On the side of a robot's wrist, a reducer needs its outer end closed to keep grease in and weld spatter out. The cover turns with the reducer's case. Datum: the outer face of the reducer's flange, on its axis.

- Flange: 222 mm across, with twelve M8 clearance holes on a 204 mm circle, the first at 15°. The same screws hold cover and reducer to the wrist.
- A spigot 180 mm across stands 10 mm out of the flange; inside it, the case's end is 152 mm across and stands 32 mm out.
- Those screws, of class 12.9, pass up to 2,450 N m by friction, and the cover lies under their heads.
- An M8 grease nipple must be reachable from outside.
- Screw heads must not stand proud, since hoses pass nearby.
- Quantity: 1,500 a year.

Hoses brushing past and a stepped reducer end set the shape: a smooth round cap, 230 mm across and 42 mm high. It is turned from 6061-T6, which saves weight far out on the arm and needs no pattern or die.

A 180 mm bore centres it on the spigot. A bead of liquid gasket on the flange, inside the circle of screws, keeps the grease in. Inside, it clears the case's end by 1 to 3 mm at the side and 3 mm at the floor, so little grease is wasted on empty room. The end wall is 7 mm thick, enough to hold the nipple's M8 thread.

The rim is 21 mm thick. Counterbores leave 11 mm under each head's washer and sink the 8 mm heads below the surface. Each screw's share of the torque is 2,450 / 0.102 / 12 = 2.0 kN, which at a friction of 0.15 takes 13 kN of clamping. A fully tightened M8 gives about 29 kN, but its bare 13 mm head would bear on only 69 mm² round the 9 mm hole: 420 MPa, where 6061-T6 yields at 276 MPa. The heads would sink in and the clamping would fade. So the counterbores are 17 mm across and 10 mm deep, to take hardened washers 16 mm across and 1.6 mm thick. These lower the pressure to 29,000 / 137 = 212 MPa, and the heads still lie 0.4 mm below the surface. The outer edge has a 3 mm chamfer. Drilling and counterboring follow the turning, then tumbling and paint. The bore, the face on the flange, the counterbores and the nipple's thread are masked from the paint.

The part in build123d (millimetres):

```python
"""Bend cover."""

import math
from collections import namedtuple
from build123d import *

UP = (0, 0, 1)
LEFT = (0, 1, 0)
FRONT = (1, 0, 0)


def polar(r, angle):
    return r * math.cos(math.radians(angle)), r * math.sin(math.radians(angle))


def ring(r, count, start=0):
    return tuple(polar(r, start + 360 * k / count) for k in range(count))


def clusters(r, count, pitch, start=0):
    """Three groups of holes, which lie between the three crankshafts of a cycloidal reducer."""
    return tuple(polar(r, start + third + pitch * (k - (count - 1) / 2)) for third in (0, 120, 240) for k in range(count))


LEAD = 0.6  # lead-in chamfer of bores, pilots and shaft ends
C = -LEAD
CLEAR = {3: 3.4, 4: 4.5, 5: 5.5, 6: 6.6, 8: 9, 10: 11, 12: 13.5, 16: 17.5, 20: 22}
Reducer = namedtuple("Reducer", "ratio torque flange pilot carrier bore length case_z flange_z case_holes case_m out_holes out_m through bearing dowel way")
B_GEAR = Reducer(71, (921, 2450), 222, 180, 136, 40, 75, (6, 61), (31, 51), ring(102, 12, 15), 8, clusters(56, 5, 17, 90), 8, True,
                 (122, 160, 16), polar(56, 30), (0, -33))
B_COVER_HEADS = 11  # floor of the counterbores; a hardened washer, 16 x 1.6, lies under each head
COVER_NIPPLE = ((-15, 55),)
B_COVER = [(0, 35), (77, 35), (79, 11), (90, 11), (90, 0, C), (115, 0, C), (115, 21, -3), (90, 21), (86, 42, -3), (0, 42)]


def facing(way, x=0, y=0, z=0):
    """The plane through a point that looks that way; its own x is +X, or +Y if it looks along X."""
    return Plane(origin=(x, y, z), x_dir=LEFT if way[0] else FRONT, z_dir=way)


def outline(points):
    with BuildSketch() as sketch:
        Polygon(*[p[:2] for p in points], align=None)
        for x, y, size in (p for p in points if len(p) == 3):
            corner = sketch.vertices().sort_by_distance((x, y, 0))[0]
            fillet(corner, size) if size > 0 else chamfer(corner, -size)
    face = sketch.face()
    return face if face.normal_at().Z > 0 else -face


def turned(profile, plane=Plane.XY, mode=Mode.ADD):
    revolve(plane * (Plane.XZ * outline(profile)), Axis(plane.origin, plane.z_dir), mode=mode)


def sink(profile, plane, points):
    cutter = Solid.revolve(Plane.XZ * outline(profile), 360, Axis.Z)
    add([plane * Pos(x, y) * cutter for x, y in points], mode=Mode.SUBTRACT)


def holes(plane, points, d, depth, above=0):
    sink([(0, above), (0, -depth), (d / 2, -depth), (d / 2, above)], plane, points)


with BuildPart() as cover:
    turned(B_COVER)
    head = facing(UP, z=B_COVER_HEADS)
    holes(head, B_GEAR.case_holes, 17, 0, above=11)
    holes(head, B_GEAR.case_holes, CLEAR[8], B_COVER_HEADS)
    holes(facing(UP, z=B_COVER[-1][1]), COVER_NIPPLE, 8, 10)

result = cover.part
```
